The rear shell closes a thin wing servo over its motor and circuit board, and gives the wing its third mounting point. Measure y from the servo's front face and x from its centre line.

It starts at y 15.7 against a shell of 27×8.5 mm. Four 1.2 mm thread-forming screws arrive there at x ±12.15, 2.9 mm above and below the middle, with tips at y 20.8. Four tongues of the shell in front, 1.1×0.85 mm, reach 1.2 mm in beside the screw bosses and place this shell with 0.06 mm play. The front shell's motor cradle and board holder reach back to y 21.2. One M2 screw of the wing passes through the thickness at x 0, y 34.7; the tray ends at y 42.

Inside lie a 7 mm motor at x -5.25, ending at y 29.2, and a 0.8 mm board from x -0.1 to 12.2, ending at y 30.8, its top 0.55 mm below the middle. Both are already fixed at the front, and the shell slides over them blind. On the +x side a soft grommet, 4.6 mm long and tapering from 2.6 to 2.1 mm high, is centred on y 18. It carries the lead, and its flange, 6.6×3.1 mm and 0.8 mm thick, lies inside the wall in a notch of the board.

Wing temperature reaches 60 °C. Yearly need: 20,000.

This shell goes on blind, so it has to guide what it covers. Two grooves from y 22 back hold the board's edges with 0.1 mm play a side at the rear, which the draft opens to 0.17 mm at the front, and funnels at their mouths catch it.

I mould it in PA6-GF30, drawn to the rear, with walls of 0.8 mm on the broad faces and 1 mm at the sides. The 7 mm motor leaves too little room for that, so the broad walls are eased to about 0.6 mm over it. Two short ribs stand 0.3 mm behind the can and stop it if it works loose.

The screws form their own threads in 1.0 mm pilots, 6 mm deep. They reach 5.1 mm in, about 4 mm of it behind the tapered tip. The grommet's slot is open at the seam and narrows by 3 degrees a side. It is 0.35 mm lower than the grommet, so sliding the shell on wedges it tight. The lug is 10.1 mm wide where it leaves the rear face and tapers. A side core forms its 2.4 mm hole.

The part in build123d (millimetres):

```python
"""Rear case."""

import math
from build123d import *

WIDTH, LENGTH, THICK = 27, 32, 8.5
MID = THICK / 2  # half the thickness; z = 0 is at mid-thickness
REAR_SEAM = 15.7
CORNER_R, EDGE_R = 1.25, 0.3
WALL, END_WALL, FACE_WALL = 0.8, 1.0, 0.9  # broad faces, narrow sides, front and rear
DRAFT, RIB, ROOM_R, FLOOR_R = 0.5, 0.8, 0.4, 0.2
LEAD_IN = 0.3
LUG_SPAN = 38
LUG_T = 1.7
LUG_R = 1.2
LUG_EDGE_R = 0.2
LUG_HOLE = 2.4
TAIL_LUG_W, TAIL_LUG_L, TAIL_LUG_TAPER = 10.4, 5.3, 8
TAIL_HOLE_Y = LENGTH + 2.7
SCREW_INSET = 1.35
SCREW_X, SCREW_Z = WIDTH / 2 - SCREW_INSET, MID - SCREW_INSET
SCREW_HOLE, PILOT_D, PILOT_DEPTH = 1.3, 1.0, 6
BOSS_HALF, BOSS_R = 1.3, 0.7  # the corner bosses
TONGUE_W, TONGUE_T, TONGUE_PLAY = 1.1, 0.85, 0.06  # four tongues of the shell in front place this one
MESHES = [(0.2, 9, 31, 0.6), (0.2, 10, 31, 0.7), (0.2, 11, 30, 0.8), (0.2, 10, 31, 1.7), (0.3, 9, 22, 2.8)]
CENTRES = [module * (pinion + wheel) / 2 for module, pinion, wheel, _ in MESHES]
OUTPUT_X = 7.5
PIN_B_X = OUTPUT_X - CENTRES[4]  # gear pins in front of this shell; the motor's place follows from them
PIN_A_X = PIN_B_X - CENTRES[1]
MOTOR_X = PIN_A_X - CENTRES[0]
DECK_Y = 11.7
DECK_T = 1.5
DECK_REAR = DECK_Y + DECK_T
MOTOR_D = 7
MOTOR_L = 16
MOTOR_STOP_GAP = 5
MOTOR_REAR = DECK_REAR + MOTOR_L
MOTOR_END_PLAY = 0.3
SEAT_PLAY = 0.05
BOARD_X = -0.1
BOARD_W = 12.3
BOARD_T = 0.8
RAIL_Y, RAIL_T, RAIL_LAP, GROOVE_PLAY, FUNNEL, FUNNEL_L = 22, 0.9, 0.6, 0.1, 0.5, 1.2
LEAD_D = 1.1
LEAD_Y = 18
BOARD_TOP = -LEAD_D / 2  # from mid-thickness: the lead lies flat on its pads
BOARD_MIDDLE, BOARD_Z = BOARD_X + BOARD_W / 2, BOARD_TOP - BOARD_T / 2
GROMMET_W, GROMMET_H, GROMMET_WEDGE, GROMMET_SQUEEZE = 2 * (LEAD_Y - REAR_SEAM), 2.6, 3, 0.35
FLANGE_T = 0.8
UP = (Align.CENTER, Align.CENTER, Align.MIN)
SLOPE = math.tan(math.radians(DRAFT))
SCREW_PLACES = [(sx * SCREW_X, sz * SCREW_Z) for sx in (-1, 1) for sz in (1, -1)]


def depth(y):
    """The plane across the case at y; its normal points to the front."""
    return Plane.XZ.offset(-y)


def tapered(outline, wide_y, narrow_y, angle=DRAFT, end_r=0.0):
    """The outline drawn out along y, with the mould's draft on all its sides; end_r rounds the narrow end."""
    solids = []
    for face in outline.faces():
        with BuildPart(mode=Mode.PRIVATE) as part:
            with BuildSketch(depth(wide_y)):
                add(face)
            extrude(amount=wide_y - narrow_y)
            sides = part.faces() - part.faces().filter_by(Axis.Y)
            draft(sides, Plane((0, wide_y, 0), z_dir=(0, narrow_y - wide_y, 0)), angle)
            if end_r:
                fillet(part.faces().sort_by(Axis.Y)[-1 if narrow_y > wide_y else 0].edges(), end_r)
        solids += part.solids()
    return solids


def case_outline(inset=0.0):
    with BuildSketch(mode=Mode.PRIVATE) as outline:
        RectangleRounded(WIDTH - 2 * inset, THICK - 2 * inset, CORNER_R - inset)
    return outline.sketch


def room_outline(inset=0.0, tongue_ribs=False):
    """The hollow of a shell, between its four corner bosses."""
    with BuildSketch(mode=Mode.PRIVATE) as outline:
        Rectangle(WIDTH - 2 * (END_WALL + inset), THICK - 2 * (WALL + inset))
        with Locations(*SCREW_PLACES):
            RectangleRounded(2 * BOSS_HALF, 2 * BOSS_HALF, BOSS_R, mode=Mode.SUBTRACT)
        if tongue_ribs:
            with Locations(*[(sx * (SCREW_X - BOSS_HALF), sz * (MID - WALL)) for sx in (-1, 1) for sz in (-1, 1)]):
                Rectangle(2 * (TONGUE_W + TONGUE_PLAY), 2 * (TONGUE_T + TONGUE_PLAY), mode=Mode.SUBTRACT)
        fillet([v for v in outline.vertices() if abs(v.X) > WIDTH / 2 - END_WALL - inset - 0.01 or abs(v.Y) > MID - WALL - inset - 0.01], ROOM_R)
    return outline.sketch


def slot_outline():
    """The grommet's slot in the rear case."""
    with BuildSketch(mode=Mode.PRIVATE) as outline:
        with Locations((WIDTH / 2, 0)):
            Rectangle(2 * (END_WALL + FLANGE_T), GROMMET_H - GROMMET_SQUEEZE)
    return outline.sketch


def lug_plate(plan, thick_y, thin_y):
    """A lug of that plan at mid-thickness, drafted along y, with rounded edges."""
    with BuildSketch(mode=Mode.PRIVATE) as section:
        Rectangle(2 * LUG_SPAN, LUG_T + SLOPE * abs(thick_y - thin_y))
    with BuildPart(mode=Mode.PRIVATE) as part:
        extrude(plan, amount=LUG_T, both=True)
        add(tapered(section.sketch, thick_y, thin_y), mode=Mode.INTERSECT)
        broad = part.faces().sort_by(Axis.Z)
        fillet(broad[0].edges() + broad[-1].edges(), LUG_EDGE_R)
    return part.part


def bore(x, d, mouth_y, floor_y, flare=0.0, under=0.0, z=0.0):
    """The shape of a round seat along y, chamfered at its mouth; as cored it is so much under size."""
    with BuildPart(mode=Mode.PRIVATE) as part:
        with Locations(Plane((x, mouth_y, z), x_dir=(1, 0, 0), z_dir=(0, floor_y - mouth_y, 0))):
            Cylinder((d - under) / 2, abs(floor_y - mouth_y), align=UP)
            if flare:
                Cone(d / 2 + flare, (d - under) / 2, LEAD_IN * (1 + under / 2 / flare), align=UP)
    return part.part


def funnel(x, z, width, height, mouth_y, length, flare):
    """The lead-in of a slot of that width and height, flared all round at its mouth."""
    with BuildPart(mode=Mode.PRIVATE) as part:
        for y, more in ((mouth_y, 2 * flare), (mouth_y + length, 0)):
            with BuildSketch(depth(y)):
                with Locations((x, z)):
                    Rectangle(width + more, height + more)
        loft()
    return part.part


def board_rails():
    """Two grooves for the board, with funnels at their mouths."""
    groove_w, groove_h = BOARD_W + 2 * GROOVE_PLAY, BOARD_T + 2 * GROOVE_PLAY
    with BuildSketch(mode=Mode.PRIVATE) as section:
        with Locations((BOARD_X + RAIL_LAP, BOARD_Z)):
            Rectangle(RAIL_LAP + GROOVE_PLAY + RAIL_T, groove_h + 2 * RAIL_T, align=(Align.MAX, Align.CENTER))
        with Locations((BOARD_X - GROOVE_PLAY, BOARD_Z)):
            Rectangle(RAIL_T, MID, align=(Align.MAX, Align.MAX))
        with Locations((BOARD_X + BOARD_W - RAIL_LAP, BOARD_Z)):
            Rectangle(RAIL_LAP + END_WALL, groove_h + 2 * RAIL_T, align=(Align.MIN, Align.CENTER))
        with Locations((BOARD_MIDDLE, BOARD_Z)):
            Rectangle(groove_w, groove_h, mode=Mode.SUBTRACT)
        add(case_outline(WALL / 2), mode=Mode.INTERSECT)
    with BuildPart(mode=Mode.PRIVATE) as rails:
        add(tapered(section.sketch, LENGTH - FACE_WALL, RAIL_Y))
        add(funnel(BOARD_MIDDLE, BOARD_Z, groove_w, groove_h, RAIL_Y, FUNNEL_L, FUNNEL), mode=Mode.SUBTRACT)
    return rails.part


floor_y = LENGTH - FACE_WALL
with BuildSketch() as lug:
    with Locations((0, floor_y)):
        Trapezoid(TAIL_LUG_W, FACE_WALL + TAIL_LUG_L, 90 - TAIL_LUG_TAPER, align=(Align.CENTER, Align.MIN))
    fillet(lug.vertices().group_by(Axis.Y)[-1], LUG_R)
with BuildSketch() as motor_stops:
    with Locations((MOTOR_X, 0)):
        Rectangle(RIB, THICK - WALL)
        Rectangle(RIB, MOTOR_STOP_GAP, mode=Mode.SUBTRACT)
with BuildSketch() as relief:  # the broad walls are eased over the motor
    with Locations((MOTOR_X, 0)):
        Circle((MOTOR_D + SEAT_PLAY) / 2 + SLOPE * (MOTOR_REAR - REAR_SEAM))
with BuildPart() as case:
    add(tapered(case_outline(), REAR_SEAM, LENGTH, end_r=EDGE_R))
    add(lug_plate(lug.sketch, floor_y, LENGTH + TAIL_LUG_L))
    add(tapered(room_outline(), REAR_SEAM, floor_y, end_r=FLOOR_R), mode=Mode.SUBTRACT)
    add(funnel(BOARD_MIDDLE, BOARD_Z, BOARD_W - FUNNEL, BOARD_T + 2 * GROOVE_PLAY, REAR_SEAM, FUNNEL_L, FUNNEL), mode=Mode.SUBTRACT)  # over the corner boss
    add(board_rails())
    add(tapered(motor_stops.sketch, floor_y, MOTOR_REAR + MOTOR_END_PLAY))
    add(tapered(relief.sketch, REAR_SEAM, MOTOR_REAR + MOTOR_END_PLAY), mode=Mode.SUBTRACT)
    add(tapered(slot_outline(), REAR_SEAM, REAR_SEAM + GROMMET_W, GROMMET_WEDGE), mode=Mode.SUBTRACT)
    for x, z in SCREW_PLACES:
        add(bore(x, PILOT_D, REAR_SEAM, REAR_SEAM + PILOT_DEPTH, (SCREW_HOLE - PILOT_D) / 2, z=z), mode=Mode.SUBTRACT)
    with Locations((0, TAIL_HOLE_Y)):
        Cylinder(LUG_HOLE / 2, THICK, mode=Mode.SUBTRACT)

result = case.part
```
